This insulator carries a live 25 mm rod (13.9 kV to earth) through a gas tank's earthed wall. Distances run from the rod's busbar face.

- Rod: ends at 281, its last 40 mm 32 mm across. Both end faces, tapped M12 at the busbar and M16 at the cable, stay bare and proud, the cable end by 1.5.
- Buried mesh cylinder, which feeds a voltage indicator or, where none is fitted, is earthed: 50 mm bore, 58 over its rims, from 56 to 181. Its three 8 mm terminals end bare at radius 34.5: two at 91, 60° each side of the underside, one at 168 underneath.
- Wall: inner face at 79, hole 74, O-ring 85 x 4; clamped from the tank side, within 120 mm diameter. Gas at 0.5 bar.
- Current transformer, 72 mm bore, slides on from the cable end.
- Connector: seamless cone, 56 mm at 189.5 to 46 at 279.5; 70 mm shoulder, 11 long.
- 625 N sideways at 281.
- 20,000 a year.

All the metal but its bare ends must end up sealed in one void-free solid, so the body is silica-filled epoxy, gelled under pressure round the inserts.

The collar sits on the tank side, where gas pushes it home. Its rear groove, 3.1 mm deep and 5.5 wide, squeezes the 4 mm O-ring by 22%; the gas presses the ring onto the 86 mm inner wall. The collar is 109 mm across to leave a land outside the groove.

The barrel is 70 mm, so it passes the wall and the transformer. The 1.5 mm root radius stays inside the 74 mm hole while the clamp centres the body within 0.5 mm. Bending there is 625 × 202/33,100 = 3.8 MPa in the resin alone.

Three flats, 0.5 mm deep, leave the terminals flush and below the barrel's round. The thinnest resin over the rod is 7 mm, at the cone's tip. Mould joints leave 0.2 mm ridges on the collar's rim and on the barrel 11.5 mm from the shoulder's edge, clear of the seal and the connector.

The model, in CadQuery:

```python
"""Insulating body."""

import math
import cadquery as cq

LENGTH = 281
NOSE_X, NOSE_D, NOSE_R = 3, 47, 5
FLARE_X, FLARE_D, FLARE_R = 27, 62, 2
COLLAR_X, COLLAR_D, COLLAR_R = 56, 109, 4
SEAT_X, SEAT_R = 79, 3  # the collar's rear face bears on the tank wall
ROOT_R = 1.5  # between collar and barrel, clear of a wall hole of 74
SEAL_BORE, SEAL_W, SEAL_DEPTH = 86, 5.5, 3.1
BARREL_D, CONE_BASE_D, CONE_TIP_D, CONE_LENGTH = 70, 56, 46, 90
CONTACT_PROUD = 1.5
TIP_X = LENGTH - CONTACT_PROUD
SHOULDER_X = TIP_X - CONE_LENGTH
EDGE_R = 1
COLLAR_SEAM_X, BARREL_SEAM_X, SEAM_R = SEAT_X - 4.5, SHOULDER_X - 11.5, 0.2
MARK_X, MARK_D, MARK_W, MARK_DEPTH = 100, 12, 1.5, 0.2
ROD_D = 25
HEAD_D, HEAD_LENGTH, HEAD_TAPER, HEAD_BLEND = 32, 40, 10, 10  # upset end, the contact of interface C
NECK_X = LENGTH - HEAD_LENGTH
GROOVE_XS, GROOVE_R, GROOVE_DEPTH, GROOVE_LIP = (38, 47), 3, 1, 2  # key the rod in the resin
SCREEN_X, SCREEN_LENGTH, SCREEN_BORE, SCREEN_T = COLLAR_X, 125, 50, 0.4
SCREEN_R = SCREEN_BORE / 2 + SCREEN_T
RIM_R = 2  # both ends are rolled outward, so that their cut edges lie behind the screen
MESH_D, MESH_ROWS, MESH_PITCH, MESH_COLUMNS, MESH_ANGLE = 5.5, 21, 5.5, 45, 7.5
MESH_XS = [SCREEN_LENGTH / 2 + (k - MESH_ROWS // 2) * MESH_PITCH for k in range(MESH_ROWS)]
MESH_ANGLES = [(k - MESH_COLUMNS // 2) * MESH_ANGLE for k in range(MESH_COLUMNS)]  # from the underside; the seam lies on top
TERMINAL_SPREAD = 60
PADS = [(MESH_XS[5], -TERMINAL_SPREAD), (MESH_XS[5], TERMINAL_SPREAD), (MESH_XS[-2], 0)]
FLAT_LENGTH, FLAT_DEPTH = 12, 0.5  # each terminal ends flush in a flat, below the barrel's round
TERMINAL_D, TERMINAL_LENGTH, TERMINAL_CHAMFER = 8, BARREL_D / 2 - FLAT_DEPTH - SCREEN_R, 0.3
SADDLE_DEPTH = SCREEN_R - math.sqrt(SCREEN_R ** 2 - (TERMINAL_D / 2) ** 2)  # the foot is hollowed to the screen's round
MESH = [(x, a) for i, x in enumerate(MESH_XS) for j, a in enumerate(MESH_ANGLES) if (i + j) % 2 and (x, a) not in PADS]


def on_screen(x, angle):
    """A place on the screen's outside, with z pointing outward."""
    return cq.Location((0, 0, 0), (1, 0, 0), angle) * cq.Location((x, 0, -SCREEN_R), (1, 0, 0), 180)


SCREEN_PLACE = cq.Location((SCREEN_X, 0, 0))
TERMINAL_PLACES = [SCREEN_PLACE * on_screen(*pad) for pad in PADS]


def make_conductor():
    section = (
        cq.Sketch()
        .polygon([(0, 0), (LENGTH, 0), (LENGTH, HEAD_D / 2), (NECK_X, HEAD_D / 2),
                  (NECK_X - HEAD_TAPER, ROD_D / 2), (0, ROD_D / 2), (0, 0)])
        .vertices(cq.selectors.BoxSelector((NECK_X - HEAD_TAPER - 1, 0, -1), (NECK_X + 1, HEAD_D, 1)))
        .fillet(HEAD_BLEND)
        .reset()
        .push([(x, ROD_D / 2 - GROOVE_DEPTH + GROOVE_R) for x in GROOVE_XS])
        .circle(GROOVE_R, mode="s")
        .reset()
        .vertices(cq.selectors.BoxSelector((GROOVE_XS[0] - GROOVE_R, 0, -1), (GROOVE_XS[-1] + GROOVE_R, ROD_D, 1)))
        .fillet(GROOVE_LIP)
        .reset()
    )
    return cq.Workplane("XY").placeSketch(section).revolve(360, (0, 0, 0), (1, 0, 0))


def mesh_tube(start, end):
    """The screen's pierced wall, before its ends are rolled."""
    hole = cq.Solid.makeCylinder(MESH_D / 2, 4 * SCREEN_T, cq.Vector(0, 0, -2 * SCREEN_T))
    return (
        cq.Workplane("YZ", origin=(start, 0, 0))
        .circle(SCREEN_R)
        .circle(SCREEN_BORE / 2)
        .extrude(end - start)
        .cut(cq.Compound.makeCompound([hole.moved(on_screen(x, a)) for x, a in MESH]))
    )


def make_screen():
    wall = mesh_tube(RIM_R, SCREEN_LENGTH - RIM_R)
    rim_y = SCREEN_BORE / 2 + RIM_R
    inner_r = RIM_R - SCREEN_T
    diagonal = math.sqrt(0.5)
    return (
        cq.Workplane("XY")
        .moveTo(RIM_R, rim_y - RIM_R)
        .threePointArc((RIM_R - RIM_R * diagonal, rim_y + RIM_R * diagonal), (RIM_R + RIM_R, rim_y))
        .lineTo(RIM_R + inner_r, rim_y)
        .threePointArc((RIM_R - inner_r * diagonal, rim_y + inner_r * diagonal), (RIM_R, rim_y - inner_r))
        .close()
        .revolve(360, (0, 0, 0), (1, 0, 0))
        .mirror("YZ", (SCREEN_LENGTH / 2, 0, 0), union=True)
        .union(wall)
    )


def make_screen_terminal():
    return (
        cq.Workplane("XY", origin=(0, 0, -2 * SADDLE_DEPTH))
        .circle(TERMINAL_D / 2)
        .extrude(TERMINAL_LENGTH + 2 * SADDLE_DEPTH)
        .faces(">Z")
        .edges()
        .chamfer(TERMINAL_CHAMFER)
        .cut(cq.Workplane("YZ", origin=(0, 0, -SCREEN_R)).circle(SCREEN_R).extrude(TERMINAL_D, both=True))
    )


def mould_mark():
    return (
        cq.Workplane("XY")
        .circle(MARK_D / 2)
        .circle(MARK_D / 2 - MARK_W)
        .extrude(BARREL_D)
        .cut(cq.Workplane("YZ").circle(BARREL_D / 2 - MARK_DEPTH).extrude(MARK_D, both=True))
        .translate((MARK_X, 0, 0))
    )


corners = [(TIP_X, CONE_TIP_D, EDGE_R), (SHOULDER_X, CONE_BASE_D, EDGE_R), (SHOULDER_X, BARREL_D, EDGE_R),
           (SEAT_X, BARREL_D, ROOT_R), (SEAT_X, COLLAR_D, SEAT_R), (COLLAR_X, COLLAR_D, COLLAR_R),
           (FLARE_X, FLARE_D, FLARE_R), (NOSE_X, NOSE_D, NOSE_R)]

section = cq.Sketch().polygon([(NOSE_X, 0), (TIP_X, 0), *[(x, d / 2) for x, d, _ in corners], (NOSE_X, 0)])
for x, d, radius in corners:
    section = section.reset().vertices(cq.selectors.NearestToPointSelector((x, d / 2, 0))).fillet(radius)
section = (
    section.reset()
    .push([(COLLAR_SEAM_X, COLLAR_D / 2), (BARREL_SEAM_X, BARREL_D / 2)])
    .circle(SEAM_R)
    .reset()
    .clean()
)

seal_groove = (
    cq.Workplane("YZ", origin=(SEAT_X - SEAL_DEPTH, 0, 0))
    .circle(SEAL_BORE / 2 + SEAL_W)
    .circle(SEAL_BORE / 2)
    .extrude(2 * SEAL_DEPTH)
    .faces("<X")
    .edges()
    .fillet(EDGE_R / 2)
)

body = cq.Workplane("XY").placeSketch(section).revolve(360, (0, 0, 0), (1, 0, 0)).cut(seal_groove)

flat = cq.Workplane("XY").box(FLAT_LENGTH, BARREL_D, 2 * FLAT_DEPTH).val()
for place in TERMINAL_PLACES:
    body = body.cut(flat.moved(place * cq.Location((0, 0, TERMINAL_LENGTH + FLAT_DEPTH))))

body = body.cut(mould_mark()).cut(make_conductor())  # mandrels keep the resin out of the threads
terminal = make_screen_terminal().val()
for place in TERMINAL_PLACES:
    body = body.cut(terminal.moved(place))

result = body.cut(make_screen().translate((SCREEN_X, 0, 0)))
```
